Design the housing for a small drag brake on an anchor winch. A nylon pin, pushed by a spring, rubs on the drum's flange so that the drum doesn't overrun as the anchor falls.

The datum is the flange's outer face, at rest. The upright, 6.35 mm plate with a 25 mm hole, has its inner face at 31.8 mm. The flange can float 7.15 mm toward it.

The pin is 19.2 mm across and 26 mm long, with its tip at the datum. The spring is 13 mm across and must bear on your part at 40.65 mm. The pin follows the flange through its whole float.

The force along the pin is 26 N at rest and about 43 N fully in; friction pulls sideways with roughly a third of that. Water will get in. 250 a year, fitted from the drum's side.

With forces this small, nylon will do. It guides the wet pin without grease and is turned from rod.

The bore is 20 mm, 0.8 mm over the pin, because both swell and the plate squeezes the bush where it passes through. It is 31.5 mm deep and ends on a 2.5 mm floor, where the spring sits. A 6 mm hole in the floor lets water and air through.

Inboard of the plate the body is 30 mm across and 22.65 mm long. That holds 16.85 mm of the pin at rest, and still leaves 2 mm to the flange when it has floated fully over. The mouth's outer edge has a 2.5 mm chamfer.

The shoulder of this body rests on the inside of the plate and steadies the bush against the pin's side load. The 25.1 mm spigot is 0.1 mm tight in its hole, and a 25.6 mm barb snaps out behind the plate, so no screws are needed.

CAD program (CadQuery, mm):

```python
"""Brake bush. z = 0 is its outer end, 43.15 mm from the flange at rest, and z points toward the flange."""

import cadquery as cq

PLATE = 6.35
NYLON_GRIP = 0.1
BARB, BARB_L, BARB_LEAD, SNAP_PLAY = 0.3, 2, 1.5, 0.25  # the barb holds the bush in the plate
BRAKE_D = 30
BRAKE_L = 34
BRAKE_SPIGOT_D = 25
BRAKE_PROUD = 5
BRAKE_BORE, BRAKE_FLOOR, DRAIN_D = 20, 2.5, 6


def make_barb(hole, length=BARB_L):
    """Snaps through a hole: a square back at z = 0, and a lead-in at the top."""
    return (
        cq.Workplane("XZ")
        .polyline([
            (0, 0),
            (hole / 2 + BARB, 0),
            (hole / 2 + BARB, length - BARB_LEAD),
            (hole / 2 - BARB, length),
            (0, length),
        ])
        .close()
        .revolve(360, (0, 0, 0), (0, 1, 0))
    )


spigot, barb = BRAKE_PROUD + PLATE, BRAKE_PROUD - SNAP_PLAY
bush = (
    cq.Workplane("XY", origin=(0, 0, barb))
    .circle((BRAKE_SPIGOT_D + NYLON_GRIP) / 2)
    .extrude(spigot - barb)
    .faces(">Z")
    .workplane()
    .circle(BRAKE_D / 2)
    .extrude(BRAKE_L - spigot)
    .faces(">Z")
    .edges()
    .chamfer(2.5)
    .union(make_barb(BRAKE_SPIGOT_D, barb).rotate((0, 0, 0), (1, 0, 0), 180).translate((0, 0, barb)))
    .faces(">Z")
    .workplane()
    .cboreHole(DRAIN_D, BRAKE_BORE, BRAKE_L - BRAKE_FLOOR)
)

result = bush
```
